A 15 kg refrigerator door stands and turns on this fixed pin, of which 3,000 are needed a year. With the top of a 5 mm steel bracket as datum, the pin is held through an 8.4 mm hole that can be reached only from below; the face of the door's plastic bush rides at 13 mm, is 20 mm across, and has a bore that narrows from 10.56 mm at this face to 10.1 mm at its floor 23 mm higher, where the end of a closing bar also sits, while a stop lug under the door sweeps round the axis at 12 mm radius. It bears 147 N downwards and, when somebody pushes the fully open door with 60 N at the handle, about 1,600 N sideways from the bush.

The pin is turned in one piece from C45 bar, bought quenched and tempered, with a collar for the weight and a journal for the side load.

The collar is 13 mm high, which brings the door to its level, and 18 mm in diameter, which clears the lug by 3 mm. The bush rests on about 167 mm² of it, at 147 / 167 = 0.9 MPa. It is also a broad foot against tipping.

The journal is 9.8 mm in diameter and 22 mm long, so it ends 1 mm short of the bush's floor and the bar. With the side load at mid-length, the stress at its root is 1,600 × 11 / 92.4 = 190 MPa. The tapered bore bears first near the tip, where 1,600 × 21 / 92.4 = 364 MPa is 19 MPa above the 345 MPa at which S355 bar over 16 mm thick yields, so a pin of that steel could stay bent. Hence the C45, which, quenched and tempered, yields at 430 MPa in this size and leaves 66 MPa in hand. This case must still be tested.

An M8 thread, 9 mm deep, takes a bolt from below. Its drilled hole stops at 11 mm, inside the collar, so the journal's root stays solid.

The part in OpenSCAD (millimetres):

```openscad
// Bottom pin, of C45, quenched and tempered. The door stands on its collar.

$fn = 96;

DOOR_FOOT = 83;
PIN_D = 9.8;
PIN_L = 22;
HINGE_Z = 69;
COLLAR_D = 18;
COLLAR_TAP = 9;
COLLAR_H = DOOR_FOOT - 1 - HINGE_Z;

eps = 0.01;

r = PIN_D / 2;
tip = COLLAR_H + PIN_L;

// Blind hole going up from the underside.
module hole(d, depth) {
    translate([0, 0, -eps])
        cylinder(d = d, h = depth + eps);
}

difference() {
    rotate_extrude()
        polygon([
            [0, 0], [COLLAR_D / 2, 0], [COLLAR_D / 2, COLLAR_H], [r, COLLAR_H],
            [r, tip - 1], [r - 1, tip], [0, tip]
        ]);
    hole(8, COLLAR_TAP);  // M8
    hole(6.8, COLLAR_TAP + 2);
}
```
